The print head's bearings, belt clamp and feeder all meet on one piece, and that is yours. Datum: the plane of the bearing blocks' seats, midway between two horizontal rods 50 apart.

Each block is 30 along the rod and 34 high, with four M4 on 18 × 24. Two are centred at x = ±15.5 on the upper rod, one at x = 0 on the lower. The upper blocks' ends are the travel stops, at x = ±30.5; nothing may reach past them. The lowest two block screws also hold the feeder's bracket.

The belt clamp takes two 2.9 tapping screws, heads 2.4 high, at x = ±19, 0.8 below the datum. The belt pulls with up to 39 N. The feeder motor's back stands only 5 in front of the seats, over some of the screw heads. A 7 mm cable loom needs a clip with an M4 screw above the upper blocks.

The head weighs 0.7 kg. Annual need: 2,000.

The gap behind the motor sets the thickness. A tapping screw's head takes 2.4 of the 5 mm, so the plate can be at most 2.6 thick. Steel DC01 of 1.9 leaves 0.7 free and weighs about 76 g. The seats share one plane, so the plate stays flat: laser cut, tumbled and powder coated.

It is 60 wide, 0.5 less at each end than the pair of upper blocks, so the blocks still meet the stops first. Below the belt clamp it narrows to 32, to follow the single lower block.

Clearance holes of 4.5 take the twelve block screws, and two of 3.4 take the clamp's. A tab 50 wide rises to 57 above the datum and carries the loom's clip at 50, clear of the blocks, which end at 42. The loom's pull then goes into the plate, not into the plugs.

CAD program (CadQuery, mm):

```python
"""Head carriage. x runs along the rods, y is up; the blocks seat on z = SHEET, and z = 0 faces the feeder's motor."""

import cadquery as cq

SHEET = 1.9
M3_CLEAR = 3.4
M4_CLEAR = 4.5
BLOCK_W = 34
BLOCK_L = 30
BLOCK_HOLES = (24, 18)
HOLDER_LOW = -17
HOLDER_SCREWS = [(-19, -0.8), (19, -0.8)]
X_ROD_PITCH = 50
X_BLOCK_PITCH = BLOCK_L + 1
CARRIAGE_W, CARRIAGE_TAB, CARRIAGE_TOP = 60, 50, 57
TAB_CLIP = (-5, 50)


def grid(dx, dy, x=0, y=0):
    return [(x + i * dx / 2, y + j * dy / 2) for i in (-1, 1) for j in (-1, 1)]


X_BLOCKS = [(-X_BLOCK_PITCH / 2, X_ROD_PITCH / 2), (X_BLOCK_PITCH / 2, X_ROD_PITCH / 2), (0, -X_ROD_PITCH / 2)]
X_BLOCK_HOLES = [p for block in X_BLOCKS for p in grid(*BLOCK_HOLES[::-1], *block)]

w, tab, shoulder, low = CARRIAGE_W / 2, CARRIAGE_TAB / 2, (X_ROD_PITCH + BLOCK_W) / 2 + 1, -(X_ROD_PITCH + BLOCK_W) / 2
half = [(BLOCK_L / 2 + 1, low), (BLOCK_L / 2 + 3, -X_ROD_PITCH / 2 - 4), (w, HOLDER_LOW), (w, shoulder), (tab, shoulder), (tab, CARRIAGE_TOP)]
radii = [2, 10, 3, 2, 2, 8]

plate = cq.Workplane("XY").polyline(half + [(-x, y) for x, y in half[::-1]]).close().extrude(SHEET)
for (x, y), r in zip(half, radii):
    for corner in (x, -x):
        plate = plate.edges("|Z").edges(cq.selectors.NearestToPointSelector((corner, y, SHEET / 2))).fillet(r)

plate = (
    plate.faces(">Z").workplane(origin=(0, 0, SHEET))
    .pushPoints(X_BLOCK_HOLES + [TAB_CLIP]).hole(M4_CLEAR)
    .faces(">Z").workplane(origin=(0, 0, SHEET))
    .pushPoints(HOLDER_SCREWS).hole(M3_CLEAR)
)

result = plate
```
